Water must not enter a potted resistor where its two leads come out. This piece closes that end to IP65 for life.

- The cavity is 10.4 x 53 mm with 0.4 mm corners, in anodised aluminium. A closed insulating floor lies across it; take heights from that floor.
- Two leads, 2 mm over etched PTFE, stand up from the floor at ±11 mm from the centre along the 53 mm side.
- An aluminium cover, 1.5 mm thick, has its inner face at 4.0 mm. Its holes are 5 mm, round the leads. The leads must not touch their edges.
- The cover's fixing must not be loaded when the piece gets hot.
- Temperature: 0 °C to about 200 °C, cycling.
- Needed: 20,000 a year.

The cover's fixing must not be loaded, so the cover cannot squeeze a gasket and the seal has to bond. A self-bonding silicone for 250 °C is metered onto the floor and cured in place, so it fits the walls and leads without tolerances of its own.

The plug is 3.2 mm thick. Over 200 K it swells by about 3.2 x 0.0009 x 200 = 0.6 mm, so it stops 0.8 mm short of the cover and the bulk of it cannot push the cover out.

Round each lead a collar of paste, 5 mm across, rises a further 2.3 mm to the cover's outer face. The cover goes on while the collars are wet. They then bond in its holes and leave 1.5 mm of silicone between lead and metal.

The model, in CadQuery:

```python
"""Lead seal. A collar of the paste stands round each lead; the end plate goes over it wet, and it bushes the hole."""

import cadquery as cq

THICK = 15
WALL = 1.8
CORNER_R = 0.4
GROOVE_DEPTH = 1
CAVITY_W, CAVITY_H = THICK - 2 * WALL - GROOVE_DEPTH, 53
PLATE_T, SEAL_T = 1.5, 3.2
SEAL_ROOM = 0.8  # air under each end plate, into which the hot silicone swells
LEAD_D, LEAD_PITCH = 2, 22
LEAD_HOLE = 5


def cavity_plate(thickness, play=0):
    return (
        cq.Workplane("XY")
        .rect(CAVITY_W - play, CAVITY_H - play)
        .extrude(thickness)
        .edges("|Z")
        .fillet(CORNER_R)
    )


def make_blind_seal():
    """Self-bonding silicone paste for 250 C, cured in place: it seals by its bond and is not squeezed."""
    return cavity_plate(SEAL_T)


collars = (
    cq.Workplane("XY")
    .workplane(offset=SEAL_T)
    .rarray(1, LEAD_PITCH, 1, 2)
    .circle(LEAD_HOLE / 2)
    .extrude(SEAL_ROOM + PLATE_T)
)

seal = (
    make_blind_seal()
    .union(collars)
    .faces(">Z")
    .workplane(origin=(0, 0, 0))
    .rarray(1, LEAD_PITCH, 1, 2)
    .hole(LEAD_D)
)

result = seal
```
